A satellite receiver, 90 mm in diameter and 22 high, sits on the centreline of an aircraft's aluminium top deck and needs a cover that keeps off rain and a 240 km/h airstream without blocking its signal. Taking the receiver's centre as datum, its lead comes up through a 12 mm hole 100 mm aft, another fairing begins 240 mm ahead, and the deck is nearly flat, falling about 4 mm at 140 mm to each side. The yearly need is 25 pieces.

The signal rules out metal and carbon, so the fairing is PA12, which lets radio through. At 25 a year it is printed from powder and painted, with no tool to pay for.

It is a flat-topped blister with eight sloping sides, about 265 mm wide and 420 long at the foot and 190 x 320 on top. It stands some 44 mm above the deck. That leaves about 18 mm over the receiver, and room for the lead to bend after it leaves the deck. The slopes at front and rear are longer than those at the sides, to ease the air over it.

The top is 3 mm thick and the sides are about 3.5 mm, stiff enough for a pressure of under 3 kPa. The underside is cut to the deck's own crown with 0.15 mm for glue, so it seats all round without packing.

The model, in CadQuery:

```python
"""Dorsal fairing. x runs across the aircraft, y aft from its nose and z up from the ground.
The receiver's centre is at x = 0, y = 4050, on the deck at z = 1447."""

import math
import cadquery as cq

SIDES = (1, -1)
BOND = 0.15  # glue line
SEAM = 0.5  # between two fixed panels
FUSELAGE = [(0, 8, 806, 812, 796, 0.0), (260, 192, 859, 950, 672, 0.2), (560, 334, 921, 1082, 592, 0.45), (900, 472, 1007, 1206, 540, 0.75),
            (1280, 595, 1107, 1314, 498, 0.93), (1680, 677, 1204, 1380, 470, 1), (2100, 727, 1277, 1411, 453, 1), (2600, 760, 1311, 1427, 439, 1),
            (3300, 779, 1309, 1442, 405, 1), (4100, 785, 1297, 1446, 375, 1), (4900, 762, 1292, 1416, 370, 1), (5450, 728, 1290, 1398, 396, 1),
            (5950, 672, 1288, 1384, 560, 1), (6540, 540, 1284, 1352, 895, 1), (7000, 240, 1281, 1304, 1240, 0.9)]
DORSAL_FAIRING = dict(y=4080, base=(140, 220), top=(95, 160), z=1490)


def steps(first, last, count):
    return [first + (last - first) * k / count for k in range(count + 1)]


def faired(rows):
    """A fair curve (a natural cubic spline) through rows, whose first column is its argument."""
    knots, n = [row[0] for row in rows], len(rows)
    h = [b - a for a, b in zip(knots, knots[1:])]
    columns = []
    for v in list(zip(*rows))[1:]:
        c, bend = [0.0] * n, [0.0] * n
        for i in range(1, n - 1):
            pivot = 2 * (h[i - 1] + h[i]) - h[i - 1] * c[i - 1]
            c[i] = h[i] / pivot
            bend[i] = (6 * ((v[i + 1] - v[i]) / h[i] - (v[i] - v[i - 1]) / h[i - 1]) - h[i - 1] * bend[i - 1]) / pivot
        for i in range(n - 2, 0, -1):
            bend[i] -= c[i] * bend[i + 1]
        columns.append((v, bend))

    def at(x):
        i = min(max(sum(knot <= x for knot in knots) - 1, 0), n - 2)
        b = (x - knots[i]) / h[i]
        a = 1 - b
        return [a * v[i] + b * v[i + 1] + ((a**3 - a) * m[i] + (b**3 - b) * m[i + 1]) * h[i] ** 2 / 6 for v, m in columns]

    return at


fuselage_lines = faired(FUSELAGE)


def deck(u, y):
    """The crowned top as (x, z) in the section at y, from the starboard chine (u = -1) to the port chine (u = 1), where it rolls over."""
    half, chine, crown, _, _ = fuselage_lines(y)
    x, rise = math.sin(u * math.pi / 2), math.cos(u * math.pi / 2)
    return half * x, crown - (crown - chine - SEAM / 2) * (1 - (rise**2 + rise) / 2)


def deck_z(x, y):
    half = fuselage_lines(y)[0]
    return deck(math.asin(x / half) * 2 / math.pi, y)[1]


def top_fairing(y, base, top, z):
    """A flat-topped blister with eight sloping sides that sits on the deck."""
    def plan(half, wall):
        w, l = half[0] - wall, half[1] - wall
        quarter = [(0.4 * w, -l), (w, -0.45 * l), (w, 0.45 * l), (0.4 * w, l)]
        points = quarter + [(-a, -b) for a, b in quarter]
        return cq.Sketch().polygon(points + points[:1]).vertices().fillet(14 - wall)

    def blister(low, high, wall):
        return (
            cq.Workplane("XY", origin=(0, y, low))
            .placeSketch(plan(base, wall), plan(top, wall).moved(cq.Location(cq.Vector(0, 0, high - low))))
            .loft(ruled=True)
        )

    def below_deck(at):
        points = [deck(u, at) for u in steps(-0.2, 0.2, 8)]
        return (
            cq.Workplane("XZ", origin=(0, at, 0))
            .spline([(x, height + BOND) for x, height in points], parameters=list(range(len(points))))
            .lineTo(160, 1380)
            .lineTo(-160, 1380)
            .close()
            .val()
        )

    foot = min(deck_z(base[0], y + way * base[1]) for way in SIDES) - 3
    beneath = cq.Solid.makeLoft([below_deck(at) for at in steps(y - base[1] - 9, y + base[1] + 9, 6)])
    return blister(foot, z, 0).cut(blister(foot - 3, z - 3, 2)).cut(cq.Workplane(obj=beneath))


result = top_fairing(**DORSAL_FAIRING)
```
